Two jobs fall to this small piece in a solenoid vacuum valve: it guides the upper end of the moving plunger in the fixed core, and it stops the plunger after 4 mm of lift with 0.3 mm still open between the magnet's poles. Measured from the floor of the plunger's pocket with the valve shut, the pocket is 7 mm across and 6 mm deep, and the core's blind bore, also 7 mm, begins at 10.3 mm and ends at 24.3 mm; gas caught in that bore has to escape through a 3 mm hole in the pocket's floor. Each opening ends in a blow of up to an estimated 0.16 J, under which the poles must not touch, and the piece works in vacuum without grease beside a coil that may reach 106 °C, in 3,000 valves a year.

A long sleeve can be bearing and stop in one. PEEK runs dry on steel, suits the vacuum and the heat, and is springy enough to soften the blow. It is turned from rod, as fits and length are tight.

The length is 24.3 − 4 = 20.3 mm, which sets stroke and pole gap together. The lower 6 mm is 7.08 mm thick and presses into the pocket by 0.08 mm, with tapered ends for entry. The rest is 6.94 mm and has 0.06 mm play in the core. Even with the valve shut, 10 mm of it stays in the core's bore.

A 2.5 mm hole runs through for the gas and leaves 33 mm² of PEEK. At 3,600 MPa the sleeve's stiffness is 3,600 × 33 / 20.3 = 5,900 N/mm, so 160 N·mm shortens it by √(2 × 160 / 5,900) = 0.23 mm. That is less than the 0.3 mm gap, so the poles stay apart.

The model, in OpenSCAD:

```openscad
// Stop washer.

$fn = 96;

EDGE = 0.3; // broken edges
LEAD_IN = 0.6; // where pieces are pushed together
RUN = 0.06;
PRESS = 0.08;
// the stop washer is a sleeve, pressed into the plunger, that runs in the core
STOP_D = 7;
STOP_BORE = 2.5;
STOP_SINK = 6;
STOP_REACH = 14;
STOP_GAP = 0.3; // between the poles when open; the blow shortens the sleeve by 0.25 at most
STOP_L = STOP_SINK + STOP_GAP + STOP_REACH;

seat = STOP_D + PRESS;
journal = STOP_D - RUN;

// Round piece, from the (diameter, height) points of its half section.
module turned(points) {
    rotate_extrude()
        polygon([for (p = points) [p[0] / 2, p[1]]]);
}

module washer() {
    turned([
        [STOP_BORE, 0],
        [seat - 2 * EDGE, 0],
        [seat, LEAD_IN],
        [seat, STOP_SINK - LEAD_IN],
        [journal, STOP_SINK],
        [journal, STOP_L - EDGE],
        [journal - 2 * EDGE, STOP_L],
        [STOP_BORE, STOP_L]
    ]);
}

washer();
```
